Each of the robot's two microphones listens through a duct in the front cover. Between microphone and duct there is a gap that needs an airtight link, or the microphone hears the speaker inside the housing.

Datum is the board's front face and the microphone's centre. The microphone is 3.76 mm wide, 4.72 mm high and 1.25 mm thick; its inlet is in the front, 1 mm above the centre. The duct's mouth is a 2.4 mm round hole in a flat wall, in line with the inlet and 2.6 mm in front of the board. Board and cover are clipped together, so this gap varies by a few tenths. The clips should not have to fight a stiff seal. It goes on by hand. Quantity: 40,000 a year.

The link must seal at both ends across a gap that varies, so it is pressed in silicone.

The rear end is a cup over the microphone. Its pocket is 0.4 mm smaller than the body each way, so it grips and seals by stretch. Walls and roof are about 0.7 to 0.9 mm thick.

From the roof a short tapered nose rises over the inlet, 1 mm off centre. Its bore widens from 2.2 to 2.4 mm and ends the same size as the duct. The nose thins to a lip of 0.5 mm. It is too short to bend and is squashed instead: 0.5 mm in the 1.85 mm of rubber between microphone and cover is 27%. Over a mean section of some 7.5 mm², in silicone of 30 Shore A (about 1.1 MPa), that takes 2 to 3 N a boot, which is light work for the clips. The boot needs that soft grade; 50 Shore A would about double the force. Free height is 3.1 mm for a gap of 2.6 mm, so 0.5 mm of squeeze covers the tolerances. The mould parts at the pocket's floor, which keeps flash off the sealing lip.

The model, in CadQuery:

```python
"""Microphone boot. A cup on the microphone, whose lip seals on the mouth of the bezel's duct."""

import cadquery as cq

RUBBER_GRIP = 0.4
FACE_INSIDE = [(-1.9, 45.4, 32.6, 38.2, 45.5, 9, 9), (-8, 51.5, 49.4, 47.9, 51.6, 15, 16), (-8.6, 52.6, 51, 49.3, 53.4, 16, 16),
               (-8.2, 53.3, 51.8, 50.4, 55.5, 16.7, 16), (-6.9, 53.9, 52.4, 51.4, 59.4, 17.6, 15), (-3.7, 54.6, 53.1, 52.4, 63.4, 18.9, 15),
               (0, 55.1, 53.6, 53, 65.1, 19.7, 15)]
SEAT_Y = FACE_INSIDE[0][0]
PANEL_T = 1.2
FRONT_FOAM_T = 1
REAR_FOAM_T = 3
FOAM_LEFT = 0.7
PANEL_Y = SEAT_Y + FRONT_FOAM_T * FOAM_LEFT
CARRIER_Y = PANEL_Y + PANEL_T + REAR_FOAM_T * FOAM_LEFT
SENSOR_T = 1
MIC = (3.76, 4.72, 1.25)
MIC_INLET_V = 1
DUCT_D = 2.4
DUCT_SEAT_Y = -1.5
SEAL_WALL, SEAL_SQUEEZE, BOOT_LIP = 0.7, 0.5, 0.5
UP = (True, True, False)

cup_h, free_h = MIC[2] + SEAL_WALL, CARRIER_Y - SENSOR_T - DUCT_SEAT_Y + SEAL_SQUEEZE
lip = cq.Solid.makeCone(DUCT_D / 2 + SEAL_WALL + 0.1, DUCT_D / 2 + BOOT_LIP, free_h - cup_h,
                        pnt=cq.Vector(0, MIC_INLET_V, cup_h))
inlet = cq.Solid.makeCone(DUCT_D / 2 - 0.1, DUCT_D / 2, free_h - MIC[2],
                          pnt=cq.Vector(0, MIC_INLET_V, MIC[2]))
boot = (
    cq.Workplane("XY")
    .box(MIC[0] + 2 * SEAL_WALL, MIC[1] + 2 * SEAL_WALL, cup_h, centered=UP)
    .edges("|Z").fillet(0.5)
    .cut(cq.Workplane("XY").box(MIC[0] - RUBBER_GRIP, MIC[1] - RUBBER_GRIP, MIC[2], centered=UP))
    .union(cq.Workplane(obj=lip))
    .cut(cq.Workplane(obj=inlet))
)

result = boot
```
